- Job: floor and rear wall of the compartment that holds the film roll in a tabletop tray wrapper.
- Datum: x from the machine's centre, y back from its front, z up from the counter, in mm.
- Side panels: inner faces x = ±274, rear edges y = 520. M4 screws come from outside at (y, z) = (509, 179) and (251, 28.5).
- The neighbouring floor ends at y = 240, underside z = 20.
- Two feet with M5 screws at (±235, 440), up to 100 N each.
- Two rollers turn inside, 66 across their rims, axes at (352, 57) and (480, 57).
- The open lid comes to rest on the wall's top edge at y = 518, z = 194. Someone leaning on the lid's free edge puts about 900 N there, spread along the edge.
- Damp air, wiped clean; no sharp edge toward the hands that load the roll.
- 2,000 a year.

The lid's 900 N decides the top of the wall. I turn a 12 mm flange forward at z = 194, so the lid stands on a rounded fold, about 1 mm in front of the wall. Spread over about 545 mm of 0.8 mm sheet, the load is 900 / 436 = 2 MPa in compression; standing 1.2 mm off the wall's middle, it adds about 19 MPa of bending. The flange's cut edge faces the loading hands, so it must be deburred.

The pan is one piece of stainless 430, laser cut and folded. Its floor is 0.8 mm thick and passes 3 mm below the roller rims; the wall clears them by 6 mm.

A 10 mm lip at the front stiffens the floor's free edge, and sits 0.5 mm behind the neighbouring floor.

Side flanges lie against the panels, 19 mm deep on the wall and 16 mm on the floor. Weld nuts in them take the M4 screws, and two M5 weld nuts hold the feet, so all fixing is done from outside.

The part in FreeCAD (millimetres):

```python
"""Rear pan. Floor and rear wall of the roll's room; the open lid rests on its top flange."""

import FreeCAD as App
import Part
from FreeCAD import Vector

WIDTH = 550
DEPTH = 520
T, SIDE_T = 0.8, 1  # folded sheet; side panels
OUTSIDE = WIDTH / 2
INSIDE = OUTSIDE - SIDE_T
BOTTOM = 20
BULKHEAD, REAR_TOP = 240, 194
FLOOR_SCREWS = [(31, 28.5), (251, 28.5)]
REAR_SCREW = (509, 179)
WELD_NUT = {4: (9, 3.5, 6), 5: (10, 4, 7), 6: (11, 5, 8)}
FOOT_X, FOOT_Y = 235, (80, 440)
SIDES = (-1, 1)


def channel(length, height):
    """A web on the XY plane, running along +y, with a flange turned up at x = -INSIDE and +INSIDE."""

    def trough(half_width, z, radius):
        box = Part.makeBox(2 * half_width, length, height, Vector(-half_width, 0, z))
        edges = [
            e
            for e in box.Edges
            if e.BoundBox.YLength > length / 2 and e.BoundBox.ZMax < height / 2
        ]
        return box.makeFillet(radius, edges)

    return trough(INSIDE, 0, 2 * T).cut(trough(INSIDE - T, T, T))


def fillet_along_x(box, radius):
    """The box with its four edges along x rounded."""
    edges = [e for e in box.Edges if e.BoundBox.XLength > box.BoundBox.XLength / 2]
    return box.makeFillet(radius, edges)


front = BULKHEAD + 0.5
half = INSIDE - 2 * T
depth, height = DEPTH - front, REAR_TOP - BOTTOM

# Top flange, rear wall, floor and front lip
inner = fillet_along_x(
    Part.makeBox(
        2 * half, depth - 2 * T, height - 2 * T, Vector(-half, front + T, BOTTOM + T)
    ),
    T,
)
opening = Part.makeBox(
    2 * OUTSIDE, depth - 12 + 1, height, Vector(-OUTSIDE, front - 1, BOTTOM + 10)
)
sheet = fillet_along_x(
    Part.makeBox(2 * half, depth, height, Vector(-half, front, BOTTOM)), 2 * T
)
sheet = sheet.cut(inner).cut(opening)

# Side flanges of the rear wall and of the floor
wall = channel(REAR_TOP - 4 - (BOTTOM + 3), 19)
wall.rotate(Vector(0, 0, 0), Vector(1, 0, 0), 90)
wall.translate(Vector(0, DEPTH, BOTTOM + 3))
floor = channel(DEPTH - 21 - (front + 3), 16)
floor.translate(Vector(0, front + 3, BOTTOM))

# Holes for the weld nuts
side_holes = [
    Part.makeCylinder(
        WELD_NUT[4][2] / 2, 2 * OUTSIDE, Vector(-OUTSIDE, y, z), Vector(1, 0, 0)
    )
    for y, z in [REAR_SCREW, FLOOR_SCREWS[1]]
]
foot_holes = [
    Part.makeCylinder(WELD_NUT[5][2] / 2, T + 2, Vector(s * FOOT_X, FOOT_Y[1], BOTTOM - 1))
    for s in SIDES
]

result = sheet.fuse(wall).fuse(floor).removeSplitter()
for hole in side_holes + foot_holes:
    result = result.cut(hole)

Part.show(result)
```
